An obstacle sensor on the end wall of a shop cart needs a cover against dropped dirt, slings and boots.

- Sensor: 40 mm wide, 44 mm high, standing 50 mm off the wall. It looks straight out through two 16 mm lenses, 11 mm above and below its centre.
- It must see freely forward, and dirt must fall out.
- The wall is vertical, flat 10 mm steel and can be drilled and tapped. The deck's underside is 56 mm above the sensor's centre.
- Nothing may stand out more than 65 mm from the wall.
- The cover comes off from the front, without disturbing the sensor.
- 120 a year.

A roof and two cheeks are enough: front and bottom stay open for the beam and the dirt. Folded from one laser-cut blank of 2 mm DC01, the hood needs no welding and no tool of its own. It is painted.

It is 60 mm wide and 64 high, which leaves 8 mm beside the sensor. With its middle 2 mm above the sensor's, there are 10 mm under the roof. It stands 56 mm off the wall, so the lenses sit 6 mm back from its edge and a knock meets the hood first.

Ears fold outward from the cheeks and lie on the wall. One 5.5 mm hole in each, 84 mm apart, takes an M5 screw from the front, clear of the sensor. The roof starts 6 mm off the wall, which leaves room for the ears' bends. The cheeks' lower front corners are cut off by 10 mm, so that they don't catch a sling.

CAD program (FreeCAD, mm):

```python
"""Sensor hood. The origin is on the wall at the hood's middle, 2 mm above the sensor's centre; y is up, z points away from the wall. HOOD_Z is the origin's height above the floor."""

import math

import FreeCAD as App
import Part
from FreeCAD import Vector

HOOD_W, HOOD_H, HOOD_L, HOOD_EAR, HOOD_SCREW_Y, HOOD_Z = 60, 64, 56, 22, 42, 486
SHEET_T = 2
SHEET_R = 2


def outline(corners, placement=App.Placement()):
    """A polygon; a corner (x, y, r) is rounded."""
    points = [Vector(x, y, 0) for x, y, *_ in corners]
    bends = []
    for i, (point, corner) in enumerate(zip(points, corners)):
        if len(corner) == 2:
            bends.append((point, point, []))
            continue
        r = corner[2]
        back = (points[i - 1] - point).normalize()
        ahead = (points[(i + 1) % len(points)] - point).normalize()
        half = back.getAngle(ahead) / 2
        start = point + back * (r / math.tan(half))
        end = point + ahead * (r / math.tan(half))
        middle = point + (back + ahead).normalize() * (r / math.sin(half) - r)
        bends.append((start, end, [Part.Arc(start, middle, end).toShape()]))
    edges = []
    for i, (start, end, arc) in enumerate(bends):
        edges += [Part.makeLine(bends[i - 1][1], start), *arc]
    face = Part.Face(Part.Wire(edges))
    face.Placement = placement
    return face


def both_sides(half):
    """The corners of a right half, followed by their mirror image."""
    return [*half, *((-x, *rest) for x, *rest in reversed(half))]


def through(shape, places, d):
    for x, y in places:
        shape = shape.cut(Part.makeCylinder(d / 2, HOOD_L + 2, Vector(x, y, -1)))
    return shape


HOOD_SCREWS = [(y, HOOD_Z) for y in (-HOOD_SCREW_Y, HOOD_SCREW_Y)]
HOOD_EAR_YS, HOOD_NOSE = (-HOOD_H / 2 + 4, HOOD_H / 2 - 8), 10

x, top, outer = HOOD_W / 2, HOOD_H / 2, SHEET_R + SHEET_T
roof = [(x, top, outer), (x, -top), (x - SHEET_T, -top), (x - SHEET_T, top - SHEET_T, SHEET_R)]
ear = [(x - SHEET_T, outer + 2), (x - SHEET_T, 0, outer), (x + HOOD_EAR, 0), (x + HOOD_EAR, SHEET_T), (x, SHEET_T, SHEET_R), (x, outer + 2)]

roof_place = App.Placement(Vector(0, 0, outer + 2), App.Rotation())
hood = outline(both_sides(roof), roof_place).extrude(Vector(0, 0, HOOD_L - outer - 2))
nose = [e for e in hood.Edges if abs(e.CenterOfMass.y + top) < 1e-4 and abs(e.CenterOfMass.z - HOOD_L) < 1e-4]
hood = hood.makeChamfer(HOOD_NOSE, nose)

ear_place = App.Placement(Vector(0, HOOD_EAR_YS[0], 0), App.Rotation(Vector(1, 0, 0), 90))
for side in (-1, 1):
    face = outline([(side * u, *rest) for u, *rest in ear], ear_place)
    hood = hood.fuse(face.extrude(Vector(0, HOOD_EAR_YS[1] - HOOD_EAR_YS[0], 0)))
hood = hood.removeSplitter()
hood = through(hood, [(y, 0) for y, _ in HOOD_SCREWS], 5.5)

result = hood
Part.show(result)
```
